This gear turns the driving wheel of a small robot, at up to 95 rpm, with 2.4 N m continuous and 5 N m for half a second. Its pinion has 22 teeth of module 1.25, 20° pressure angle and 10 mm width, and runs 68.125 mm from the axle. The axle's seat is 12 mm in diameter, with a key 4 mm wide and 8 mm long that stands 1.5 mm proud and begins 1 mm from a collar. The gear sits against that collar; a bearing's inner ring closes on it 10 mm further out. The room round it is a greased case of 57 mm radius, and in assembly it is slid sideways into mesh. Yearly need: 200.

Centre distance and pinion fix the tooth count: 2 x 68.125/1.25 - 22 = 87. The tips then reach 55.6 mm radius, 1.4 mm inside the case. At 5 N m the tooth force is 5/0.0544 = 92 N, or about 20 MPa in bending over 9 mm of face. The key is worked harder: 833 N on 4 mm of straight flank, 1.5 mm high, is 139 MPa. C45 takes that without heat treatment.

I turn the blank from a sawn slice, broach the keyway and hob the teeth on the bore, so that teeth and bore run true. The teeth are 9 mm wide, and an 18 mm hub brings the length to the 10 mm between collar and bearing. Six 24 mm holes take out about 190 g and leave nearly 10 mm of rim below the roots. One face has its tips chamfered by 1 mm, which helps the teeth find the mesh.

The model, in build123d:

```python
"""Wheel gear."""

import math
from build123d import *

LEAD_IN = 0.3
MODULE = 1.25
GEAR_TEETH = 87
BACKLASH = 0.08
TOOTH_LEAD_IN = 1
BEARING_BORE = 12
SHOULDER_D = 18
CASE_ROOM = 11
COLLAR = 1
GEAR_W = 9
GEAR_HOLES = (6, 62, 24)  # count, circle, diameter
KEY = 4
KEYWAY_TO = 7.8
UP = (Align.CENTER, Align.CENTER, Align.MIN)


def polar(r, angle):
    return r * math.cos(math.radians(angle)), r * math.sin(math.radians(angle))


def toothed(teeth):
    """Involute spur outline, 20 degrees, a tooth on +x."""
    pitch = MODULE * teeth / 2
    base, root, tip = pitch * math.cos(math.radians(20)), pitch - 1.25 * MODULE, pitch + MODULE
    involute = lambda r: math.degrees(math.tan(math.acos(base / r)) - math.acos(base / r))
    half = lambda r: 90 / teeth - math.degrees(BACKLASH / 2 / pitch) + involute(pitch) - involute(max(r, base))
    start = max(root, base)
    with BuildSketch() as outline:
        with BuildLine():
            for k in range(teeth):
                a, b = 360 * k / teeth, 360 * (k + 1) / teeth
                for s in (-1, 1):
                    ThreePointArc(*[polar(r, a + s * half(r)) for r in (start, pitch, tip)])
                    if start > root:
                        Line(polar(root, a + s * half(root)), polar(start, a + s * half(root)))
                RadiusArc(polar(tip, a - half(tip)), polar(tip, a + half(tip)), -tip)
                RadiusArc(polar(root, a + half(root)), polar(root, b - half(root)), -root)
        make_face()
    return outline.sketch


def keyed_bore(d, key, to):
    with BuildSketch() as bore:
        Circle(d / 2)
        Rectangle(to, key, align=(Align.MIN, Align.CENTER))
    return bore.sketch


def tooth_chamfer(teeth, z, way):
    """Section of what is turned off the tips at the face z, so that they find the mesh; the teeth lie that way from it."""
    tip = MODULE * (teeth + 2) / 2
    with BuildSketch(Plane.XZ) as corner:
        Polygon(*[(tip - TOOTH_LEAD_IN, z), (tip + 1, z), (tip + 1, z + way * (TOOTH_LEAD_IN + 1))][::way], align=None)
    return corner.sketch


with BuildPart() as gear:
    extrude(toothed(GEAR_TEETH), GEAR_W)
    revolve(tooth_chamfer(GEAR_TEETH, 0, 1), Axis.Z, mode=Mode.SUBTRACT)
    Cylinder(SHOULDER_D / 2, CASE_ROOM - COLLAR, align=UP)
    with PolarLocations(GEAR_HOLES[1] / 2, GEAR_HOLES[0]):
        Hole(GEAR_HOLES[2] / 2)
    extrude(keyed_bore(BEARING_BORE, KEY, KEYWAY_TO), CASE_ROOM, mode=Mode.SUBTRACT)
    Cone(BEARING_BORE / 2 + LEAD_IN, BEARING_BORE / 2, LEAD_IN, align=UP, mode=Mode.SUBTRACT)

result = gear.part
```
